The hollow wooden thigh of an artificial leg is glued from sections. This one is cut to the wearer's length. Datum: knee axis, x back, z up, mm.
- It fills z 96 to 140, flush with its neighbours, which are pine with the grain up the leg. Outside: about 101 by 103 at the bottom, 114 by 115 at the top.
- The stump's hollow: 77 by 80 at the bottom, 91 by 92 at the top.
- The section below has a spigot 8 high, 5.5 inside the skin. The section above has a rebate 8.1 deep, 5.4 inside the skin.
- Hardwood keys, 68 by 4 by 3, cross the seams on the outer side: at the bottom at x −13 and −80, slanted 3° and −19° and let in 3 and 3.8; at the top at x −49, slanted 11° and let in 3.2.
- Loads: 2,200 N down, and 70 N m of bending.
- Seams must stay flush through damp seasons. 120 a year.

Light wood is enough here. On a wall of about 12 mm, 2,200 N gives 0.6 MPa and 70 N m about 1 MPa, so the ring is pine.

Its grain runs up the leg. Load then goes along the grain, and the ring swells as its neighbours do, since they are pine too and their grain runs the same way, provided that the growth rings also lie as theirs do. Pine swells nearly twice as much along the growth rings as across them, a difference of about 0.13% for each point of moisture. Turned a quarter, a section 115 mm wide would step by 0.3 mm at each side after a rise of 4 points, so the blank is marked out with its growth rings in line with the neighbours'. The blank is wider than it is long, so it is sawn from a baulk. Both ends are routed while it is still square, then the two sides.

The lower end has a rebate 8.1 mm deep and the upper end a spigot 8 mm long, so both seams centre themselves and gain glue area. Each splits the wall roughly in half, with 0.1 mm for glue. With its spigot the ring is 52 mm high.

Outside and hollow follow the neighbours' ovals. Three slots, 4.1 mm wide, take the halves of the keys that lie in this section.

CAD program (build123d, mm):

```python
"""Thigh ring. The ring that sets the thigh to its wearer's length."""

import math
from functools import cache
from itertools import accumulate
from build123d import *

OUTER, INNER = SIDES = (-1, 1)
GLUE = 0.1  # glue line and slip fit in wood
BALL_R, BALL_HALF, BALL_FULL = 60, 41, 2.6
BALL_ROWS = [(-BALL_R * math.cos(a), -BALL_R * math.sin(a), (BALL_R - 4) * math.sin(a), -2 * math.sin(a),
              BALL_HALF * (1 - math.cos(a) ** BALL_FULL) ** (1 / BALL_FULL), 2.1 + 0.4 * math.sin(a))
             for a in map(math.radians, (3, 8, 16, 26, 38, 50, 62))]
THIGH_ROWS = (
    *BALL_ROWS,
    (-10, -60, 48, -5, 41, 2.5),
    (20, -68, 33, -18, 42, 2.5),
    (55, -79, 18, -31, 46, 2.4),
    (100, -90, 12, -39, 52, 2.3),
    (150, -100, 17, -42, 59, 2.2),
    (200, -106, 25, -41, 67, 2.2),
    (245, -109, 33, -38, 73, 2.2),
    (288, -107, 40, -33, 76, 2.2),
    (322, -101, 56, -29, 78, 2.1),
    (375, -92, 53, -23, 79, 2.1),
    (440, -80, 46, -17, 77, 2.1))
SOCKET_ROWS = (
    (48, -44, -36, -40, 4, 2, 0),
    (51, -54, -26, -40, 14, 2, 0),
    (60, -64, -16, -39, 26, 2.1, 0),
    (76, -72, -7, -39, 35, 2.2, 0),
    (96, -77, 0, -39, 40, 2.3, 0),
    (140, -87, 4, -42, 46, 2.2, 0),
    (200, -97, 16, -41, 58, 2.2, 0),
    (245, -99, 23, -38, 63, 2.2, 3),
    (288, -96, 29, -33, 66, 2.2, 11),
    (310, -92, 34, -30, 67, 2.1, 15),
    (340, -86, 39, -26, 67, 2.1, 6),
    (375, -81, 42, -23, 67, 2.1, 0),
    (445, -68, 47, -17, 68, 2.1, 0))
SEAT_ANGLE = 30
KNEE_SEAM = Plane.XY.offset(96)
RING_SEAM = Plane.XY.offset(140)
LAP_WALL, LAP_LENGTH = 5.5, 8  # each seam of the thigh is a rebate
KEY_LENGTH, KEY_WIDTH, KEY_DEPTH = 68, 4, 3
THIGH_KEYS = ((KNEE_SEAM, -13, 3, 0), (KNEE_SEAM, -80, -19, 0.8), (RING_SEAM, -49, 11, 0.2))


def on_skin(skin, inside, outward):
    """The tangent plane where a ray from inside leaves the skin, its x up the leg."""
    point, normal = max(skin.find_intersection_points(Axis(inside, outward)), key=lambda hit: hit[0].dot(Vector(outward)))
    return Plane(point, x_dir=Vector(0, 0, 1) - normal * normal.Z, z_dir=normal)


def key_seats(skin, keys, *seams):
    """The floors of the key slots that cross these seams."""
    return [Plane(on_skin(skin, (x, 0, seam.origin.Z), (0, OUTER, 0)).location * Rot(0, 0, -slant) * Pos(0, 0, -KEY_DEPTH - sunk))
            for seam, x, slant, sunk in keys if seam in seams]


def evened(rows, count=36):
    """Rows at even steps, on curves that pass through the given ones and never overshoot them."""
    steps = [math.hypot(b[0] - a[0], max(abs(b[i] - a[i]) for i in (1, 2, 4))) for a, b in zip(rows, rows[1:])]
    rates = [[(v - u) / h for u, v in zip(a, b)] for a, b, h in zip(rows, rows[1:], steps)]
    slopes = [rates[0], *([2 * p * q / (p + q) if p * q > 0 else 0 for p, q in zip(a, b)] for a, b in zip(rates, rates[1:])), rates[-1]]
    starts = [0, *accumulate(steps)]
    for i in range(count):
        s = i * starts[-1] / (count - 1)
        k = max(j for j in range(len(steps)) if starts[j] <= s)
        t, h = (s - starts[k]) / steps[k], steps[k]
        yield [(1 + 2 * t) * (1 - t) ** 2 * a + t * (1 - t) ** 2 * h * p + t * t * (3 - 2 * t) * b + t * t * (t - 1) * h * q
               for a, b, p, q in zip(rows[k], rows[k + 1], slopes[k], slopes[k + 1])]


def oval(low, high, widest, half, full, full_high=None):
    """Points round a section from low to high; fullness 2 is an ellipse, 4 nearly square."""
    for a in (math.radians(45 + 15 * k) for k in range(24)):
        c, s = math.cos(a), math.sin(a)
        reach, n = (high - widest, full_high or full) if c > 0 else (widest - low, full)
        r = (abs(c) ** n + abs(s) ** n) ** (-1 / n)
        yield widest + reach * r * c, half * r * s


def hoop(points):
    points = [Vector(p) for p in points]
    return Wire([Edge.make_spline(points, periodic=True, parameters=list(range(len(points) + 1)))])


@cache
def limb(rows):
    return Solid.make_loft([hoop((x, y, z) for x, y in oval(*sizes)) for z, *sizes in evened(rows)])


@cache
def stump_room():
    """The hollow of the socket. Its inner back wall rises upright to the seat, and flares into it."""
    def section(z, front, back, widest, half, full, shelf):
        for x, y in oval(front, back, widest, half, full):
            spoke = Vector(x - widest, y).normalized()
            yield Vector(x, y, z) - spoke * shelf * max(spoke.dot(Vector(1, 0).rotate(Axis.Z, SEAT_ANGLE)), 0) ** 2
    return Solid.make_loft([hoop(section(*row)) for row in evened(SOCKET_ROWS)])


def lap_outline(skin, seam, inset):
    """The rebate of a seam, inset from the skin."""
    edge = skin.intersect(seam).faces()[0].outer_wire()
    places = [(edge @ (k / 24), seam.z_dir.cross(edge % (k / 24))) for k in range(24)]
    inward = math.copysign(inset, places[0][1].dot(places[12][0] - places[0][0]))
    return Face(hoop(point + normal * inward for point, normal in places))


def section_of(skin, hollow, lower=None, upper=None, wall=LAP_WALL, lap=LAP_LENGTH):
    """A length of hollow limb, with a rebate at its lower seam and a spigot at its upper one."""
    with BuildPart() as part:
        add(skin)
        if lower:
            split(bisect_by=lower, keep=Keep.TOP)
            extrude(lap_outline(skin, lower, wall - GLUE), lap + GLUE, dir=lower.z_dir, mode=Mode.SUBTRACT)
        if upper:
            split(bisect_by=upper, keep=Keep.BOTTOM)
            extrude(lap_outline(skin, upper, wall), lap, dir=upper.z_dir)
        add(hollow, mode=Mode.SUBTRACT)
    return part.part


def key_outline(room=0):
    with BuildSketch() as outline:
        SlotOverall(KEY_LENGTH + room, KEY_WIDTH + room)
    return outline.sketch


with BuildPart() as ring:
    add(section_of(limb(THIGH_ROWS), stump_room(), KNEE_SEAM, RING_SEAM))
    for seat in key_seats(limb(THIGH_ROWS), THIGH_KEYS, KNEE_SEAM, RING_SEAM):
        extrude(seat * key_outline(GLUE), 10, mode=Mode.SUBTRACT)

result = ring.part
```
